This piece carries the right-hand spray lance of a drone on a cross tube behind the tank. The lance stands up for transport and swings down to work.

The datum is the tube's axis; the tube is 20 mm outside, level, and may not be drilled. The lance's pivot lies 31 mm above it. At work the lance is level and points to the craft's right, turned 30° rearward from the tube. Stowed, it is raised by 100°, so its weight keeps it there.

The lance is a 15 mm square tube with a 10 mm tail behind its M5 pivot. A hole 32 mm out takes the 5 mm pin of an index plunger, whose M10 x 1 body is 17 mm long. Stop the lance at both ends, and lock it at work.

The spray head weighs 0.22 kg, 430 mm out. With the lance that is 1.1 N m, doubled by a 1 g jolt. Farm chemicals and sun. 100 a year.

One piece has to grip a tube, guide a lance at a skewed angle and hold a plunger. Milled, it would take several set-ups, and 100 a year does not pay for a mould with slides. Laser-sintered PA12 gives the shape directly.

The lance moves between two cheeks, each 4.5 mm thick. The slot is 17 mm wide, which leaves room for a 1 mm washer on either side. The slot's floor stops the lance level, and its sloping back stops it at 100°. The floor reaches 44 mm from the pivot, so 2.2 N m presses on it with only 50 N.

A boss on one cheek takes the plunger. Printed threads would wear, so a side pocket holds a thin steel M10 nut.

Below is a sleeve 44 mm long with a 3 mm wall, slit by 1.5 mm and drawn shut by two M4 screws. The lance's rearward angle twists it with 2.2 × sin 30° = 1.1 N m, which asks 110 N of friction at the tube's surface.

CAD program (OpenSCAD, mm):

```openscad
// Lance bracket right.

$fn = 96;
eps = 0.01;

CLEAR_M4 = 4.5;  // ISO 273 medium

BRACE_D = 20;
TEE_WALL = 3;
TEE_WEB = 5;
SLIT = 1.5;
LANCE_RISE = 31;
LANCE_HEADING = 30;
LANCE_SWING = 100;
LANCE_W = 15;
LANCE_END = 10;
LANCE_LOCK_X = 32;
LANCE_WASHER = [10, 5.3, 1];
LANCE_CHEEK = 13;
LANCE_SLEEVE = 44;
LANCE_SCREWS_X = [-15, 15];
LANCE_SLOT = LANCE_W / 2 + LANCE_WASHER[2];
LANCE_FORK = [[-19, -22], [14, -22], [44, -13], [44, 11], [12, 11], [-4, 28], [-19, 28]];
SLEEVE_SCREW_Y = -29;
LOCK_D = 10;
LOCK_THREAD = 17;

// Extrudes an (x, z) profile from y = low to y = high.
module side_prism(low, high) {
    translate([0, high, 0])
        rotate([90, 0, 0])
            linear_extrude(high - low)
                children();
}

// A box between two coordinates on each axis.
module block(x, y, z) {
    translate([x[0], y[0], z[0]])
        cube([x[1] - x[0], y[1] - y[0], z[1] - z[0]]);
}

module along_x(d, length) {
    rotate([0, 90, 0])
        cylinder(d = d, h = length, center = true);
}

module ear() {
    depth = 6 - SLEEVE_SCREW_Y;
    translate([0, -depth / 2, -TEE_WEB])
        linear_extrude(2 * TEE_WEB)
            offset(r = 5) offset(delta = -5)
                square([14, depth], center = true);
}

// A slit sleeve round the brace, with an ear for each screw.
module brace_clamp(length, screws_x) {
    difference() {
        union() {
            children();
            along_x(BRACE_D + 2 * TEE_WALL, length);
            for (x = screws_x)
                translate([x, 0, 0])
                    ear();
        }
        along_x(BRACE_D, 2 * length);
        block([-length, length], [2 * SLEEVE_SCREW_Y, 0], [-SLIT / 2, SLIT / 2]);
        for (x = screws_x)
            translate([x, SLEEVE_SCREW_Y, 0])
                cylinder(d = CLEAR_M4, h = 2 * (TEE_WEB + eps), center = true);
    }
}

// About the pivot, x along the working lance. The slot's floor and back are its stops; a pocket holds the plunger's nut.
module lance_fork() {
    half = LANCE_W / 2;
    boss = LANCE_SLOT + LOCK_THREAD;
    back = [for (k = [50, 0]) [
        k * cos(LANCE_SWING) - half * sin(LANCE_SWING),
        k * sin(LANCE_SWING) + half * cos(LANCE_SWING)
    ]];
    difference() {
        union() {
            side_prism(-LANCE_CHEEK, LANCE_CHEEK)
                polygon(LANCE_FORK);
            block([LANCE_LOCK_X - 12, LANCE_LOCK_X + 12], [0, boss], [LANCE_FORK[2][1], LANCE_FORK[3][1]]);
        }
        side_prism(-LANCE_SLOT, LANCE_SLOT) {
            polygon(concat([[0, -half], [50, -half], [50, 50]], back));
            circle(norm([LANCE_END, half]) + 1);
        }
        side_prism(-boss, boss)
            circle(d = 5.2);
        side_prism(0, boss + eps)
            translate([LANCE_LOCK_X, 0])
                circle(d = LOCK_D + 0.3);
        block([LANCE_LOCK_X - 9.6, LANCE_LOCK_X + 12 + eps], [boss - LOCK_D - 0.3, boss - LOCK_D / 2], [-8.2, 8.2]);
    }
}

module lance_bracket_left() {
    brace_clamp(LANCE_SLEEVE, LANCE_SCREWS_X)
        translate([0, 0, LANCE_RISE])
            rotate([0, 0, LANCE_HEADING])
                lance_fork();
}

mirror([1, 0, 0])
    lance_bracket_left();
```
